- Holds the base joint's gear, its input bearing and its motor in the cast base of a robot arm. 400 a year.
- Datum: the gear's mounting face, z = 0 on the joint's axis, z up; angles from the x axis, with the rear at 90°.
- Gear, above: flange 142 mm across and 32 mm thick, twelve M5 x 40 screws on 132 mm.
- Input shaft: 45 mm, with a 58 × 7 mm bearing directly under the face, then a 45 × 55 × 4 mm lip seal.
- Base: bore of 224 mm, with pads at z = 4. M6 threads at radius 103 mm, every 40° from −210° to 30°; a 5 mm pin at −70°.
- Motor: hangs on four 12 mm columns for M6, at x, y = ±62, 56 and ±50, 82, tops at z = 4. Its end screw rises to z = −13.5, 61 mm behind the axis.
- Loads: 250 N·m twisting, 300 N·m tilting, 370 N of weight.

Gear, bearing and seal share one axis, so this is a turned part, in 6061. The rim, the 142 mm gear seat and the 58 mm bearing seat are cut in one chucking, which keeps them true to each other.

The rim is 223.9 mm across and 8 mm thick, and rests on the base's pads. Seven M6 screws hold it; the twist puts 250 / 0.103 / 7 = 350 N on each. The same 8 mm takes the threads for the motor's columns.

Below the rim the body narrows to 154 mm, because the nearest columns come in to a radius of 77.5 mm. The floor under the gear is 12 mm thick. The M5 screws reach 8 mm into it, and its underside stays 1.5 mm above the motor's end screw.

The seal needs a little more depth. Only a central boss of 68 mm goes down to z = −13.5, well inside that screw. Its 48 mm hole clears the shaft by 1.5 mm all round.

The part in build123d (millimetres):

```python
"""J1 carrier."""

import math
from typing import NamedTuple
from build123d import *

BASE = Location()
FIT = 0.03
LARGE_FIT = 0.1
LEAD_IN = 0.5
SEAT_PRESS = 0.016
SMALL_PRESS = 0.01
SLIDE = 0.012
CLEAR = {2.5: 2.9, 3: 3.4, 4: 4.5, 5: 5.5, 6: 6.6, 8: 9, 10: 11}


class Holes(NamedTuple):
    """Holes that go down from a face. kind: drill, tap, tap through, ream, spot (flat bottom), seat (a fit, with a lead-in) or undercut (behind a smaller bore).
    above: metal that is cleared over the face; cored: the size at which the hole is cast."""
    face: Location
    at: list
    d: float
    depth: float
    kind: str = "drill"
    above: float = 0
    cored: float = 0


class Flat(NamedTuple):
    """A milled face: all that stands over the box (u0, v0, u1, v1) goes."""
    face: Location
    box: tuple
    above: float


class Pocket(NamedTuple):
    """A milled pocket over the floor `face`, inside an outline of circles."""
    face: Location
    outline: list
    above: float


class Bearing(NamedTuple):
    name: str
    bore: float
    outside: float
    width: float
    grams: float

    @property
    def seat(self):
        return self.outside - (SEAT_PRESS if self.outside > 18 else SMALL_PRESS)

    @property
    def slide(self):
        return self.outside + SLIDE

    @property
    def land(self):
        """The outside of the inner ring."""
        return round(self.bore + 0.325 * (self.outside - self.bore), 1)


class Seal(NamedTuple):
    bore: float
    outside: float
    width: float


class Reducer(NamedTuple):
    """A strain wave unit. z = 0 is the flexspline's flange; the circular spline's face is at `height`, the wave generator's hub ends at `hub`."""
    size: int
    ratio: int
    d: float
    flange: float
    outer: tuple  # screws, circle, thread
    ring_d: float
    height: float
    inner: tuple
    bore: float
    shaft: float
    collar: float
    hub: float
    key: tuple  # width, length
    o_ring: tuple  # bore, cord
    grams: float

    seat = property(lambda r: r.shaft + 1)  # of the wave generator


def up(z):
    return Pos(0, 0, z)


def polar(r, degrees):
    return r * math.cos(math.radians(degrees)), r * math.sin(math.radians(degrees))


def ring(count, circle, first=None):
    """Points round a circle, half a step off the axes unless `first` says otherwise."""
    return [polar(circle / 2, (180 / count if first is None else first) + 360 * k / count) for k in range(count)]


R1 = Reducer(32, 50, 142, 32, (12, 132, 5), 110, 42, (16, 100, 5), 82, 45, 16, 42, (4, 16), (105, 2), 2700)
B6809 = Bearing("6809", 45, 58, 7, 39)
SEAL_1 = Seal(45, 55, 4)
SEAL_GAP = 0.5  # between a seal and its bearing
CARRIER_D, CARRIER_SEAT, CARRIER_TOP, J1_SEAT = 224, 186, 194, 182
CARRIER_SCREWS = [polar(103, -90 + 40 * k) for k in range(-3, 4)]
CARRIER_DOWEL = [polar(103, -70)]
J1_SPACERS = [(62, 56), (50, 82), (-50, 82), (-62, 56)]


def hull(circles, grow=0):
    """The outline that runs anticlockwise round circles (u, v, r) on their tangents; a negative r is a hollow."""
    circles = [(Vector(u, v), max(r + grow, 0.5) if r > 0 > grow else r + grow) for u, v, r in circles]
    if len(circles) == 1:
        return Wire.make_circle(circles[0][1], Plane(circles[0][0]))
    pairs = list(zip(circles, circles[1:] + circles[:1]))
    normals = [math.degrees(math.atan2((b - a).Y, (b - a).X) - math.acos((ra - rb) / (b - a).length)) for (a, ra), (b, rb) in pairs]
    edges = []
    for ((a, ra), (b, rb)), before, after in zip(pairs, normals[-1:] + normals, normals):
        sweep = (after - before) % 360 if ra > 0 else -((before - after) % 360)
        edges.append(Edge.make_three_point_arc(*(a + Vector(polar(ra, before + sweep * t)) for t in (0, 0.5, 1))))
        edges.append(Edge.make_line(a + Vector(polar(ra, after)), b + Vector(polar(rb, after))))
    return Wire(edges)


def slab(circles, face, z0, z1, grow=0, top_grow=None):
    """An outline on a face, raised from z0 to z1; with top_grow its sides lean."""
    if top_grow is None:
        return Solid.extrude(Face(hull(circles, grow)), (0, 0, z1 - z0)).moved(face * up(z0))
    return Solid.make_loft([hull(circles, grow).moved(face * up(z0)), hull(circles, top_grow).moved(face * up(z1))], ruled=True)


def block(x0, y0, z0, x1, y1, z1):
    return Solid.make_box(x1 - x0, y1 - y0, z1 - z0, Plane((x0, y0, z0)))


def chamfered(profile):
    """The corners (r, z) of a turned profile; a third number breaks that corner."""
    points = []
    for before, here, after in zip(profile[-1:] + profile, profile, profile[1:] + profile[:1]):
        corner = Vector(here[:2])
        points += [corner + (Vector(other[:2]) - corner).normalized() * here[2] for other in (before, after)] if here[2:] else [corner]
    return [(round(p.X, 4), round(p.Y, 4)) for p in points]


def turn(profile, face=BASE, mode=Mode.ADD):
    """Feature: a profile revolved about the z of a face."""
    with BuildSketch(Plane.XZ) as half:
        Polygon(*chamfered(profile), align=None)
    add(Solid.revolve(half.sketch.face(), 360, Axis.Z).moved(face), mode=mode)


def cutters(cut):
    """The room that a flat, a pocket or a set of holes takes."""
    if isinstance(cut, Flat):
        return [block(*cut.box[:2], 0, *cut.box[2:], cut.above).moved(cut.face)]
    if isinstance(cut, Pocket):
        return [slab(cut.outline, cut.face, 0, cut.above)]
    r = cut.d / 2
    mouth = [(r, -LEAD_IN), (r + LEAD_IN, 0)] if cut.kind == "seat" else [(r, cut.above)]
    half = Wire.make_polygon([(x, 0, z) for x, z in ((0, -cut.depth), (r, -cut.depth), *mouth, (0, mouth[-1][1]))])
    return [Solid.revolve(Face(half), 360, Axis.Z).moved(cut.face * Pos(*at)) for at in cut.at]


def machine(cuts):
    """Feature: a piece's flats and pockets, then its bores, then its holes."""
    stage = lambda cut: 0 if not isinstance(cut, Holes) else 1 if cut.kind in ("spot", "seat") else 2
    for k in sorted({stage(cut) for cut in cuts.values()}):
        add([tool for cut in cuts.values() if stage(cut) == k for tool in cutters(cut)], mode=Mode.SUBTRACT, clean=k < 2)


def tapped(face, pattern, depth, kind="tap"):
    return Holes(face, ring(*pattern[:2]), pattern[2], depth, kind)


def seal_floor(bearing, seal, shim=0):
    """The depth of a seal's seat behind its bearing."""
    return bearing.width + shim + SEAL_GAP + seal.width


def pilot(d, play=FIT):
    return (d - play) / 2


def stepped_bore(z, way, bearing, seal, through, shim=0):
    """The corners of a bore that takes a bearing and then a seal from the face at z, and goes on for `through`."""
    floor, seal_end, lip = z + way * (bearing.width + shim), z + way * seal_floor(bearing, seal, shim), bearing.bore / 2 + 1.5
    return [(bearing.slide / 2, z, LEAD_IN), (bearing.slide / 2, floor), (seal.outside / 2, floor, 0.3), (seal.outside / 2, seal_end), (lip, seal_end), (lip, z + way * through)]


CARRIER_RIM, CARRIER_UNDER = (CARRIER_SEAT - J1_SEAT, CARRIER_TOP - J1_SEAT), -12
J1_CARRIER = [*stepped_bore(0, -1, B6809, SEAL_1, 13.5), (34, -13.5, LEAD_IN), (34, CARRIER_UNDER), (74, CARRIER_UNDER, LEAD_IN), (74, -6), (77, -3), (77, CARRIER_RIM[0]),
              (pilot(CARRIER_D, LARGE_FIT), CARRIER_RIM[0], LEAD_IN), (pilot(CARRIER_D, LARGE_FIT), CARRIER_RIM[1], LEAD_IN), (R1.d / 2, CARRIER_RIM[1], LEAD_IN), (R1.d / 2, 0)]
J1_CARRIER_CUTS = {
    "reducer threads": tapped(BASE, R1.outer, -CARRIER_UNDER, "tap through"),
    "screw holes": Holes(up(CARRIER_RIM[1]), CARRIER_SCREWS, CLEAR[6], CARRIER_TOP - CARRIER_SEAT),
    "dowel hole": Holes(up(CARRIER_RIM[1]), CARRIER_DOWEL, 5.2, CARRIER_TOP - CARRIER_SEAT),
    "spacer threads": Holes(up(CARRIER_RIM[1]), J1_SPACERS, 6, CARRIER_TOP - CARRIER_SEAT, "tap through")}
profile = J1_CARRIER
cuts = J1_CARRIER_CUTS

with BuildPart() as p:
    turn(profile)
    machine(cuts)

result = p.part
```
